Link between a robot's shoulder and elbow, 200 apart; 600 a year, indoors, as light as is sensible. Datum: shoulder axis, x to the elbow, and a plane 21 above the base.

- Gears, 80 h7, twelve M3 threads on 74, first at 15°: the shoulder's enters from below to +13.5, the elbow's from above to +12.5. These end faces: parallel within ±0.02.
- Opposite each gear, a flush cover 83.4 × 3 with three M3 on 60.
- A urethane pad hangs below zero round a lug: radius 55 to 80, ±12°, 15 high, M3 screw at x 85. It takes 22 kN.
- The outer arm's underside is at +36. Its pad wings, radius 42 to 62, hang to +31.5, with faces 29.5° off its line. Stop them at ±143° (5 kN).
- Zeroing pins, 4 mm: x 48 downward, x 148 from above.

Tilting load at the shoulder: 180 N m at peak.

One block of 6061-T6, milled in two set-ups, holds both gear seats, so their floors can be cut parallel. It is then anodised.

The link is 90 wide with round ends, which leaves 5 of wall round an 80 seat. Its underside is the zero plane: below the elbow gear, 12.5 of metal takes the cover's 3, a sunk M3 head and 6 of grip. It is 30 thick, so 6 remains under the outer arm.

Both stops are milled on. The pad's lug hangs below. On top, a sector of 180 − 143 − 29.5 = 7.5° to each side stands behind the elbow, 5.5 high, and clears the outer arm by 0.5.

Weight comes out from below through two pockets, 58 × 33 and 22 deep. They leave a rib, side walls and a roof of 8 each. Wells under the covers leave 5 behind the gears.

The shoulder pin has a reamed hole. The elbow pin drops into a radial slot, so it sets the angle only.

The part in CadQuery (millimetres):

```python
"""Inner arm. With both arms straight ahead, one pin drops through it into the shoulder flange's slot, and one through the index block into its own."""

import math
import cadquery as cq

INNER_LINK = 200
J1_RANGE = 127
J2_RANGE = 142
OVERRUN = 1
PITCH = {3: 0.5, 4: 0.7, 5: 0.8, 8: 1.25}
CLEAR = {3: 3.4, 4: 4.5, 5: 5.5, 8: 9}
SINK = {3: (6, 3.2), 4: (8, 4.4), 8: (14, 8.4)}  # counterbore: across, deep
LEAD_IN = 0.5
INDEX_D = 4
INDEX_SLOT = 2  # the index pin's lower hole is a slot so much longer, which points at the joint's axis
BASE_H = 129
GEAR_D = 80
GEAR_L = 32.5
GEAR_OUTER_PCD = 74
GEAR_OUTER_N = 12
GEAR_FLOOR, GEAR_GRIP = 9, 6  # walls under the circular spline and under the outer screws' heads
FLANGE_T = 10
FLANGE_PCD = 96
FLANGE_POCKET = 8
SHOULDER_Z = BASE_H + FLANGE_T - FLANGE_POCKET  # face of the circular spline
J1_STOP = dict(reach=J1_RANGE, inner=55, outer=80, half_angle=23, wing=17, block=20, lug=15, grip=8)
J2_STOP = dict(reach=J2_RANGE, inner=42, outer=62, half_angle=7.5, wing=23, block=5.5, lug=4.5, grip=2.5)
PAD_BACK, PAD_THREAD, LUG_R = 10, 9.5, 3  # the back joins the wings round the lug
ARM_W, ARM_T, ARM_Z, ARM_CHAMFER = 90, 30, 150, 0.5
ARM_INDEX_L, ARM_INDEX_WAY, ELBOW_INDEX_L = 15, 4.5, 8  # the index pin's reamed length, its way down to that, and the elbow's slot
CAP_D = 84
CAP_T = 3
CAP_PCD = 60
CAP_N = 3
CAP_THREAD = 6
ARM_WELL_D, ARM_WELL_FLOOR = 52, 5
ARM_POCKET, ARM_POCKET_AT, ARM_POCKET_R, ARM_POCKET_DEPTH = (58, 33), (119, 20.5), 9, 22  # two, with a rib between
PLATE_Z = 186
PLATE_T = 18
PLATE_TOP = PLATE_Z + PLATE_T
ELBOW_Z = PLATE_TOP - GEAR_FLOOR
BLOCK_T = 12
BLOCK_GAP = 1
BLOCK_BACK = ARM_W / 2 + BLOCK_GAP + BLOCK_T
ELBOW_INDEX_R = BLOCK_BACK - BLOCK_T / 2


def polar(radius, angle):
    return radius * math.cos(math.radians(angle)), radius * math.sin(math.radians(angle))


def bolt_circle(pcd, count, start=0, x=0):
    return [(x + u, v) for u, v in (polar(pcd / 2, start + 360 * k / count) for k in range(count))]


def upper(x, y=0, z=ARM_T):
    """A workplane whose holes go down."""
    return cq.Workplane("XY", origin=(x, y, z))


def under(x, y=0):
    """A workplane on the underside, whose holes go up."""
    return cq.Workplane(cq.Plane(origin=(x, y, 0), xDir=(1, 0, 0), normal=(0, 0, -1)))


def tapped(body, workplane, points, size, depth):
    """A blind thread, and the tap drill's hole beyond it."""
    return (
        body.copyWorkplane(workplane)
        .pushPoints(points)
        .cboreHole(size - PITCH[size], size, depth, depth + 2 * PITCH[size])
    )


def seat(body, workplane, diameter, depth, edge=LEAD_IN):
    """A bore with its lead-in."""
    rim = cq.selectors.NearestToPointSelector(workplane.plane.origin.toTuple())
    return body.copyWorkplane(workplane).hole(diameter, depth).edges(rim).chamfer(edge)


def sector(workplane, stop, half_angle):
    """A piece of a ring, ahead of the axis."""
    inner, outer = [[polar(stop[edge], side * half_angle) for side in (-1, 1)] for edge in ("inner", "outer")]
    return (
        workplane.moveTo(*inner[0])
        .threePointArc((stop["inner"], 0), inner[1])
        .lineTo(*outer[1])
        .threePointArc((stop["outer"], 0), outer[0])
        .close()
    )


def pad_angle(stop):
    """To a wing's free face, which is radial and meets the block squarely."""
    return 180 - stop["half_angle"] - stop["reach"] - OVERRUN


def pad_screw(stop):
    return stop["outer"] + PAD_BACK / 2, 0


SHOULDER_INDEX = (FLANGE_PCD / 2, 0)
FLEX_SCREWS = bolt_circle(GEAR_OUTER_PCD, GEAR_OUTER_N, 180 / GEAR_OUTER_N)
CAP_SCREWS = bolt_circle(CAP_PCD, CAP_N)
SHOULDER_POCKET = SHOULDER_Z + GEAR_L - ARM_Z
ELBOW_POCKET = ARM_Z + ARM_T - (ELBOW_Z - GEAR_L)
ELBOW_INDEX = (INNER_LINK - ELBOW_INDEX_R, 0)

stop_lug = (
    sector(cq.Workplane("XY"), J1_STOP, pad_angle(J1_STOP) - J1_STOP["wing"])
    .extrude(-J1_STOP["lug"])
    .edges("|Z")
    .edges(">X")
    .fillet(LUG_R)
)

# Behind the axis.
behind_elbow = cq.Workplane(cq.Plane(origin=(INNER_LINK, 0, ARM_T), xDir=(-1, 0, 0), normal=(0, 0, 1)))
stop_block = sector(behind_elbow, J2_STOP, J2_STOP["half_angle"]).extrude(J2_STOP["block"])

arm = (
    cq.Workplane("XY", origin=(INNER_LINK / 2, 0, 0))
    .slot2D(INNER_LINK + ARM_W, ARM_W)
    .extrude(ARM_T)
    .faces("|Z")
    .edges()
    .chamfer(ARM_CHAMFER)
    .union(stop_lug)
    .union(stop_block)
)
arm = tapped(arm, under(0), [pad_screw(J1_STOP)], 3, PAD_THREAD)

for gear_side, cap_side, pocket in ((under(0), upper(0), SHOULDER_POCKET),
                                    (upper(INNER_LINK), under(INNER_LINK), ELBOW_POCKET)):
    arm = seat(arm, gear_side, GEAR_D, pocket)
    arm = (
        arm.copyWorkplane(cap_side)
        .cboreHole(ARM_WELL_D, CAP_D, CAP_T, ARM_T - pocket - ARM_WELL_FLOOR)
        .pushPoints(FLEX_SCREWS)
        .cboreHole(CLEAR[3], SINK[3][0], ARM_T - pocket - GEAR_GRIP, ARM_T - pocket)
    )
    arm = tapped(arm, cap_side.workplane(offset=-CAP_T), CAP_SCREWS, 3, CAP_THREAD)

pockets = (
    cq.Workplane("XY")
    .pushPoints([(ARM_POCKET_AT[0], side * ARM_POCKET_AT[1]) for side in (-1, 1)])
    .rect(*ARM_POCKET)
    .extrude(ARM_POCKET_DEPTH)
    .edges("|Z")
    .fillet(ARM_POCKET_R)
)

result = (
    arm.cut(pockets)
    .copyWorkplane(upper(*SHOULDER_INDEX))
    .cboreHole(INDEX_D, ARM_INDEX_WAY, ARM_T - ARM_INDEX_L, ARM_T)
    .copyWorkplane(upper(*ELBOW_INDEX, ARM_T + J2_STOP["block"]))
    .slot2D(INDEX_SLOT + INDEX_D, INDEX_D)
    .cutBlind(-ELBOW_INDEX_L)
)
```
